In a gripper, each finger holder is joined to a pair of steering links by one upright pin. The holder is two plates, and the links lie outside them.

1. The plates lie from 9 to 10.9 mm above and below the middle plane, with 4.5 mm bores.
2. The pin must slide through both plates, because the upper link and pin are fitted first and the lower plate is added later. The pin is bonded to the upper plate, at the height where the links hold it.
3. Outside each plate is a link's ball bearing: 3 mm bore, 3 mm wide, inner end at 11.9 mm. The inner ring is 4.3 mm outside.
4. An M3 lock nut, 4 mm high, clamps each inner ring.
5. The fitter must be able to hold the pin still while tightening the nuts. Between the plates there is open space round the pin.
6. Each bearing puts up to 62 N sideways on the pin.
7. 2,000 a year are needed.

The links already hold the pin's height, and a collar resting on a plate would fight them, so it has none. Its body is a plain 4.47 mm cylinder, 0.03 mm loose in the bores, with room for the bond. The body ends at 11.9 mm above and below, and these two shoulders set the bearings' heights. A lead-in narrows each shoulder to 4.2 mm, so it touches only the inner ring.

Beyond each shoulder is a 2.99 mm journal that runs into an M3 thread. The stud is 8 mm long, enough for the bearing, the nut and two pitches beyond. A 62 N load, 1.5 mm from the shoulder, bends it with 35 MPa.

With no head to hold, the pin would turn with its nuts. Two flats, 3.5 mm apart and 4 mm long, are milled at mid length, where a thin spanner reaches between the plates. The rest is turned from stainless 303. Both ends are alike, so it can't be fitted upside down.

CAD program (FreeCAD, mm):

```python
"""Link pin."""

import FreeCAD as App
import Part
from FreeCAD import Vector

SHEET = 1.9
PIN = 3
PIN_PITCH = 0.5
BEARING_WIDE = 3
NUT_HIGH = 4  # ISO 10511 M3
STUD_D = PIN - 0.01  # the journal, and the M3 thread beyond it
STUD_LENGTH = BEARING_WIDE + NUT_HIGH + 2 * PIN_PITCH  # two pitches stand through the nut, so that its nylon ring bears on full threads
STUD_TIP = 0.4
PIN_SEAT = 4.5
PIN_SLIP = 0.03
PIN_LEAD = (0.15, 0.4)  # radial and axial, before each seat
COLLAR_THICK = 1
PIN_FLATS, PIN_FLATS_LENGTH = 3.5, 4  # hold the link pin while its nuts are tightened
FINGER_DEEP = 18
CHEEK_Z = FINGER_DEEP / 2
LINK_BEARING_Z = CHEEK_Z + SHEET + COLLAR_THICK


def half_section(points):
    """A half section of (radius, z) points, to revolve about Z."""
    corners = [Vector(r, 0, z) for r, z in points]
    return Part.Face(Part.makePolygon(corners + corners[:1]))


def pivot_pin(body):
    """A body of (radius, z) points from the lower shoulder to the upper one, with a stud beyond each."""
    low, high = body[0][1], body[-1][1]
    r = STUD_D / 2
    bottom, top = low - STUD_LENGTH, high + STUD_LENGTH
    section = half_section([
        (0, bottom), (r - STUD_TIP, bottom), (r, bottom + STUD_TIP), (r, low),
        *body,
        (r, high), (r, top - STUD_TIP), (r - STUD_TIP, top), (0, top),
    ])
    return section.revolve(Vector(0, 0, 0), Vector(0, 0, 1), 360)


def sliding_body(shoulder):
    r, (inward, along) = (PIN_SEAT - PIN_SLIP) / 2, PIN_LEAD
    return [(r - inward, -shoulder), (r, along - shoulder), (r, shoulder - along), (r - inward, shoulder)]


LINK_PIN = sliding_body(LINK_BEARING_Z)

pin = pivot_pin(LINK_PIN)
for y in (-PIN_FLATS / 2 - PIN_SEAT, PIN_FLATS / 2):
    pin = pin.cut(Part.makeBox(PIN_SEAT, PIN_SEAT, PIN_FLATS_LENGTH, Vector(-PIN_SEAT / 2, y, -PIN_FLATS_LENGTH / 2)))

result = pin
Part.show(result)
```
